- This part limits a servo's output shaft to 70° either side of neutral and takes the side load of a gear pin just under its gear.
- Datum: the output axis, at the lower bearing's top face.
- The shaft's hub is 4 mm across. Its stop lug is 40° wide, reaches a radius of 3.25 mm and spans heights 0.2 to 1.05. Fillets of 0.8 mm join its sides to the hub. At neutral it points straight forward.
- The pin is 1.27 mm in diameter, 5.1 mm behind the axis, and loads the part with 170 N. Its gear stands on the part, at height 0.9.
- The bearing, 8 mm across, is fitted first and must not be touched.
- All this lies in a plastic deck. A motor's wall begins 8.2 mm behind the axis, and the width available is 8 mm.
- Stall torque 0.54 N m; 20,000 a year.

A lug with sides at ±20° stops at 70° if it meets a straight edge in line with the axis. So the part can be a flat plate behind the shaft, with one front edge serving both directions.

The flat contact runs from a radius of 2.7 to 3.25 mm and is 0.7 mm high. At stall it carries 0.54 / 0.003 = 180 N, about 470 MPa. Plastic is out of the question; hard 301 strip takes it.

The plate is 0.8 mm thick, which leaves 0.1 mm over the bearing and puts its top at the gear's height. It is 7.6 mm wide and 7 mm long, with a notch round the hub that clears it by 0.2 mm at the sides. The pin's hole is 1.28 mm, a close push fit, and bears 170 / (1.27 × 0.8) = 167 MPa.

A compound die pierces and blanks it in one stroke, so hole and stop edge keep their distance. But it leaves only about a third of the thickness, 0.27 mm, smooth and square. On that the stop would bear 180 / (0.55 × 0.27) = 1200 MPa, above the hard strip's yield of about 1000. So a second die shaves stop edge and hole together, to bring nearly the whole thickness to bear. Tumbling takes off the burr.

The model, in OpenSCAD:

```openscad
/*
Stop plate. Stops the lug both ways, seats the long pin in steel and covers the lower bearing, which could not pass moulded stops.

The origin is on the output axis at the plate's underside, 0.1 above the bearing's top face; y runs forward.
*/

$fn = 96;

CLEAR = 0.15;
BREAK = 0.1;
// the pin's gear and the output gear
LAST_MODULE = 0.3;
LAST_PINION = 9;
LAST_WHEEL = 25;
BORE_PLAY = 0.03;  // the least running play of a hardened gear on its pin, with room for grease; it comes off the pins
OUTPUT_Y = 6.4;
LONG_PIN_Y = OUTPUT_Y - LAST_MODULE * (LAST_PINION + LAST_WHEEL) / 2;
LONG_BORE = 1.3;
LONG_PIN_D = LONG_BORE - BORE_PLAY;
HUB_R = 2;
PLATE_W = 7.6;
PLATE_L = 7;
PLATE_T = 0.8;
PLATE_R = 0.5;
PLATE_HOLE = LONG_PIN_D + 0.01;  // a push fit that locates the long pin

eps = 0.01;

// The notch round the hub, open to the front.
module hub_notch() {
    notch = HUB_R + CLEAR;
    hull()
        for (x = [-BREAK / 2, BREAK / 2], y = [-PLATE_R - BREAK, PLATE_R + eps])
            translate([x, y]) circle(notch);
}

// A rectangle, notched round the hub, with its outer corners rounded.
module plate_outline() {
    offset(r = PLATE_R) offset(delta = -PLATE_R)
        difference() {
            translate([-PLATE_W / 2, -PLATE_L]) square([PLATE_W, PLATE_L]);
            hub_notch();
        }
}

module plate() {
    linear_extrude(height = PLATE_T)
        difference() {
            plate_outline();
            translate([0, LONG_PIN_Y - OUTPUT_Y]) circle(d = PLATE_HOLE);
        }
}

plate();
```
